This frame guides the plunger of a hand numbering stamp, 60,000 a year, and must stop it after 23.5 mm when a 250 N blow meets no paper. From the floor under the plunger's axis (x across, y back, z up) it meets a 15.9 mm stem whose 22 mm buffer rests at z 57.2; a 4.95 mm shaft along x, starting at z 35, ends at x ±39.2; a head 59 mm wide, with 1 mm links swinging beside it out to x ±30.6 and their rivet heads, in front of y 1, out to x ±31.5; 2.5 mm arm pins at y -16, z 36, outside x ±29.8; and a 4 mm knurled cross pin from behind at z 69, which carries the return spring and on which a lock lever swings 18° with a 3.6 × 1.2 mm tongue at 9 mm radius, its spring held at x -8, z 76.8. Outside come a 1.2 mm base plate with ears at x ±42 and M3 screws at z 6.2, a 0.6 mm front cover with M2.5 × 4 screws at z 76.5 and at x ±37, z 37.5, and side covers from z 10 to 50, with 2 mm pegs at y ±5, z 16 and a 4 mm wide hook at z 45.

So many aligned interfaces favour one zinc die casting: an inverted U with the guide, lugs and screw bosses cast on. At 60,000 a year the die and its side slides pay.

The stem runs in a 16 mm bore, 24.8 mm long, machined after casting. The top cover screw's hole opens into it, so that screw must be no longer than 4 mm: its tip then ends 0.6 mm short of the bore. Each leg has a slot 5.25 mm wide for the shaft. The slot's lower end is the stop: half the blow, 125 N, on about 5 × 5 mm of foot is 5 MPa. The M3 hole leaves 1.3 mm of zinc under the stop; as a beam 5 mm wide across the 3 mm hole, this sees about 33 MPa, far below the 200 MPa or so at which die-cast zinc yields. Its upper end leaves 1.15 mm free, so the buffer takes the return against the boss.

Above the foot, pockets from outside thin the legs to a 2.1 mm web and make room for the side covers' pegs and hooks. The front lugs for the arm pins are cut away inside to let the links pass. A window behind the stem lets the lock's tongue through and limits its swing. Most cast faces have 1 to 3° of draft.

The model, in FreeCAD:

```python
"""Frame."""

import math
import FreeCAD as App
import Part
from FreeCAD import Vector

FRAME_X, LEG_X, FRAME_Y, FRAME_TOP = 40, 33.5, 12, 79.5  # outer and inner half width, half depth, height
BAND, CROWN, CORNER, SHOULDER_X, FRAME_EDGE, DRAFT = 4.5, 1.5, 11, 38.8, 1.5, 2
SEAT_X, SEAT_TOP, WEB_X = 39.5, 50, 35.6  # seat of the side pieces, and the pocket behind them
FOOT_X, FOOT_Y, FOOT_TOP, RIB_X = 42, 11, 10, 31.3
BOSS_D, BORE_D, COLLAR_TOP, BUFFER_T = 22, 16, 82, 1.5  # boss and rubber buffer
COVER_SCREWS = [(0, 76.5), (-37, 37.5), (37, 37.5)]  # x, z
COVER_SCREW_D = 2.5
BASE_SCREW_D = 3
BASE_SCREW_Z = 6.2
PEGS, PEG_D = [(-5, 16), (5, 16)], 2  # y, z; they locate a side piece
HOOK_Z, HOOK_W, HOOK_T, BARB = 45, 4, 1.2, 0.6  # its snap hook
PIN_Z, PIN_D, PIN_Y = 69, 4, 13  # cross pin and the face of its boss
LOCK_ARM = 9
LOCK_TURN = 18
LOCK_PEG = (-8, 76.8)  # x, z; seat of the lock's spring
COVER_FOOT = 31.5
STROKE = 23.5
PLATE_T, SHAFT_Z, SHAFT_D, HEAD_X, ROOF = 1.2, 35, 5, 29.5, 19.5
YOKE_PIVOT = (-16, 36)
PIVOT_D = 2.5
HEAD_TOP = SHAFT_Z + ROOF + PLATE_T
BOSS_Z = HEAD_TOP + BUFFER_T

X, Y, Z = Vector(1, 0, 0), Vector(0, 1, 0), Vector(0, 0, 1)
XY = App.Rotation()
XZ = App.Rotation(X, 90)  # drawn in x and z, extruded toward -y
YZ = App.Rotation(Vector(1, 1, 1), 120)  # drawn in y and z, extruded toward +x


def outline(corners, inset=0):
    """A polygon; a third number rounds that corner. An inset takes the corners counterclockwise."""
    points = [Vector(c[0], c[1], 0) for c in corners]
    bends = []
    for i, point in enumerate(points):
        back = (points[i - 1] - point).normalize()
        ahead = (points[(i + 1) % len(points)] - point).normalize()
        middle = (back + ahead).normalize()
        half = back.getAngle(ahead) / 2
        shift = math.copysign(inset, ahead.cross(back).z)  # negative in a hollow corner
        tip = point + middle * (shift / math.sin(half))
        if len(corners[i]) == 3:
            radius = corners[i][2] - shift
            reach = radius / math.tan(half)
            bends.append((tip + back * reach, tip + middle * (radius / math.sin(half) - radius), tip + ahead * reach))
        else:
            bends.append((tip,))
    edges = []
    for i, bend in enumerate(bends):
        edges.append(Part.LineSegment(bends[i - 1][-1], bend[0]).toShape())
        if len(bend) == 3:
            edges.append(Part.Arc(*bend).toShape())
    return Part.Wire(edges)


def rounded(x, y, width, height, radius):
    """The corners of a rounded rectangle about a point."""
    w, h = width / 2, height / 2
    return [(x - w, y - h, radius), (x + w, y - h, radius), (x + w, y + h, radius), (x - w, y + h, radius)]


def extruded(wire, height, rotation, origin=Vector(0, 0, 0)):
    """A wire on a plane, extruded."""
    wire.Placement = App.Placement(origin, rotation)
    return Part.Face(wire).extrude(rotation.multVec(Z * height))


def drafted(corners, height, rotation, origin=Vector(0, 0, 0), draft=DRAFT, splines=False):
    """An outline on a plane, extruded with draft; its walls may be spline surfaces."""
    bottom = outline(corners)
    bottom.Placement = App.Placement(origin, rotation)
    top = outline(corners, height * math.tan(math.radians(draft)))
    top.Placement = App.Placement(origin + rotation.multVec(Z * height), rotation)
    sections = [bottom, top]
    if splines:
        sections = [Part.Wire(section.toNurbs().Edges) for section in sections]
    return Part.makeLoft(sections, True)


def paired(part):
    """A part of the right leg, with its mirror image for the left one."""
    return part.fuse(part.mirror(Vector(0, 0, 0), X))


def arch():
    """The corners of the frame's outline in front view."""
    outer = [(FRAME_X, -5), (FRAME_X, SEAT_TOP - 5, 200), (SHOULDER_X, FRAME_TOP - CROWN, CORNER)]
    inner = [(LEG_X, -5), (LEG_X, SEAT_TOP, 8), (FRAME_X - BAND - 0.4, SEAT_TOP + 6, 8),  # thinner behind the cover
             (SHOULDER_X - BAND, FRAME_TOP - BAND - 0.5, CORNER - BAND)]
    left = [(-c[0], *c[1:]) for c in outer[::-1] + inner]
    return [*outer, (0, FRAME_TOP, 150), *left, *inner[::-1]]


def lug():
    """The blank of the right yoke lug, on the front half of the leg."""
    y, z = YOKE_PIVOT
    side = Part.makeCylinder(3.4, FOOT_X, Vector(0, y, z), X).fuse(
        Part.makeBox(FOOT_X, 2 * FRAME_Y, 8, Vector(0, y, z - 4)))
    blank = drafted(rounded(HEAD_X + 2.6, z, 5, 7, 0.8), 4 - y, XZ, draft=1)
    return blank.common(side)


def lug_relief():
    """What is taken off the lug to let the link pass."""
    return extruded(outline([
        (HEAD_X - 1, 0), (HEAD_X - 1, -14.2), (HEAD_X + 1.4, -13.6), (HEAD_X + 2, -10.5), (LEG_X + 0.1, -3), (LEG_X + 0.1, 0),
    ]), SEAT_TOP, XY)


def rib_room():
    """Below the cover the legs widen toward the back; this is the room that they do it in."""
    return extruded(outline([(0, -9), (FRAME_Y - 1, -9), (FRAME_Y - 1, COVER_FOOT - 2), (0, COVER_FOOT)]), WEB_X, YZ)


def web_openings():
    """The guide slot of a leg, and its holes for the side piece."""
    top, bottom, width = SHAFT_Z + 1, SHAFT_Z - STROKE + 0.15, SHAFT_D + 0.25
    r = width / 2
    slot = Part.Wire([
        Part.Arc(Vector(r, top, 0), Vector(0, top + r, 0), Vector(-r, top, 0)).toShape(),
        Part.LineSegment(Vector(-r, top, 0), Vector(-r, bottom, 0)).toShape(),
        Part.Arc(Vector(-r, bottom, 0), Vector(0, bottom - r, 0), Vector(r, bottom, 0)).toShape(),
        Part.LineSegment(Vector(r, bottom, 0), Vector(r, top, 0)).toShape(),
    ])
    hook_h = HOOK_T + BARB + 0.8
    hook = outline(rounded(0, HOOK_Z + 0.05 - hook_h / 2, HOOK_W + 1.4, hook_h, 0.5))
    pegs = [Part.makeCylinder(PEG_D / 2 + 0.12, FOOT_X, Vector(0, y, z), X) for y, z in PEGS]
    return extruded(slot, FOOT_X, YZ).multiFuse(pegs + [extruded(hook, FOOT_X, YZ)])


def lock_slot(width):
    """The arc slot that the lock's tongue swings in, about the cross pin."""
    start, end = 262.8 - LOCK_TURN, 277.2

    def at(radius, angle, along=0):
        c, s = math.cos(math.radians(angle)), math.sin(math.radians(angle))
        return Vector(radius * c - along * s, radius * s + along * c, 0)

    far, near, middle = LOCK_ARM + width / 2, LOCK_ARM - width / 2, (start + end) / 2
    return Part.Wire([
        Part.Arc(at(far, start), at(far, middle), at(far, end)).toShape(),
        Part.Arc(at(far, end), at(LOCK_ARM, end, width / 2), at(near, end)).toShape(),
        Part.Arc(at(near, end), at(near, middle), at(near, start)).toShape(),
        Part.Arc(at(near, start), at(LOCK_ARM, start, -width / 2), at(far, start)).toShape(),
    ])


def lock_window():
    """The drafted window of the lock, cut from the face of the pin's boss."""
    depth = PIN_Y - 5
    bottom = lock_slot(2.3 - 2 * depth * math.tan(math.radians(DRAFT)))
    bottom.translate(Z * depth)
    window = Part.makeLoft([lock_slot(2.3), bottom], True, True)
    window.Placement = App.Placement(Vector(0, PIN_Y, PIN_Z), XZ)
    return window


rib = extruded(
    outline([(LEG_X, 0), (RIB_X, FRAME_Y - 1), (WEB_X, FRAME_Y - 1), (WEB_X, 0)]), COVER_FOOT, XY
).common(rib_room())

frame = drafted(arch(), FRAME_Y, XZ, splines=True)
front = min(frame.Faces, key=lambda f: f.CenterOfMass.y)
frame = frame.makeFillet(FRAME_EDGE, [e for e in front.Edges if e.CenterOfMass.z > -4])
frame = frame.fuse(frame.mirror(Vector(0, 0, 0), Y))
frame = frame.fuse(paired(rib)).fuse(paired(lug().cut(lug_relief())))

# foot
foot = drafted(rounded(0, FOOT_TOP / 2 - 1, 2 * FOOT_Y, FOOT_TOP + 2, 1), FOOT_X - WEB_X, YZ, Vector(WEB_X, 0, 0), 1)
frame = frame.fuse(paired(foot))

# sole, and seat of the side piece
sole = outline([(RIB_X - 1, PLATE_T), (WEB_X - 1.3, PLATE_T), (FOOT_X, PLATE_T + 0.12, 1.5), (FOOT_X, FOOT_TOP - 0.3, 0.5), (SEAT_X, FOOT_TOP - 0.2),
                (SEAT_X, SEAT_TOP), (FOOT_X + 1, SEAT_TOP + 0.3), (FOOT_X + 1, -6), (RIB_X - 1, -6)])
frame = frame.cut(paired(extruded(sole, 2 * (FRAME_Y + 1), XZ, Vector(0, FRAME_Y + 1, 0))))

# pockets
outside = App.Rotation(Vector(-1, -1, 1), 120)  # drawn in y and -z, extruded toward -x
for pocket in (
    rounded(0, -(SEAT_TOP + FOOT_TOP) / 2, 15.6, SEAT_TOP - FOOT_TOP - 2.4, 1.8),
    rounded(-6.2, 0.6 - BASE_SCREW_Z, 5, 5, 1.3),
    rounded(6.2, 0.6 - BASE_SCREW_Z, 5, 5, 1.3),
):
    frame = frame.cut(paired(drafted(pocket, FOOT_X - WEB_X, outside, Vector(FOOT_X, 0, 0), 3)))
frame = frame.cut(paired(web_openings()))

# stem boss
frame = frame.fuse(Part.makeCylinder(BOSS_D / 2, FRAME_TOP - 2 - BOSS_Z, Vector(0, 0, BOSS_Z)))
# collar
frame = frame.fuse(Part.makeCone(BORE_D / 2 + 1.7, BORE_D / 2 + 0.9, COLLAR_TOP - FRAME_TOP + 1, Vector(0, 0, FRAME_TOP - 1), Z))
# boss of the top screw
frame = frame.fuse(Part.makeCone(3.2, 3.2 - FRAME_Y * math.tan(math.radians(DRAFT)), FRAME_Y, Vector(0, 0, COVER_SCREWS[0][1] - 0.9), -Y))
# boss of the cross pin
frame = frame.fuse(Part.makeCone(5, 4.5, PIN_Y, Vector(0, 0, PIN_Z), Y))
# seat of the lock's spring
frame = frame.fuse(Part.makeCone(1.4, 1.2, 7, Vector(LOCK_PEG[0], FRAME_Y - 3, LOCK_PEG[1]), Y))
# window of the lock, which stops and backs its tongue
frame = frame.cut(lock_window())

# bore and screw holes
frame = frame.cut(Part.makeCylinder(BORE_D / 2, COLLAR_TOP - BOSS_Z + 2, Vector(0, 0, BOSS_Z - 1)))
for x, z in COVER_SCREWS:
    frame = frame.cut(Part.makeCylinder(COVER_SCREW_D / 2, 6, Vector(x, -FRAME_Y, z), Y))
frame = frame.cut(Part.makeCylinder(PIN_D / 2, 7, Vector(0, PIN_Y, PIN_Z), -Y))
frame = frame.cut(Part.makeCylinder(BASE_SCREW_D / 2, 2 * FOOT_X, Vector(-FOOT_X, 0, BASE_SCREW_Z), X))
frame = frame.cut(Part.makeCylinder(PIVOT_D / 2, 2 * FOOT_X, Vector(-FOOT_X, *YOKE_PIVOT), X))

result = frame.removeSplitter()
Part.show(result)
```
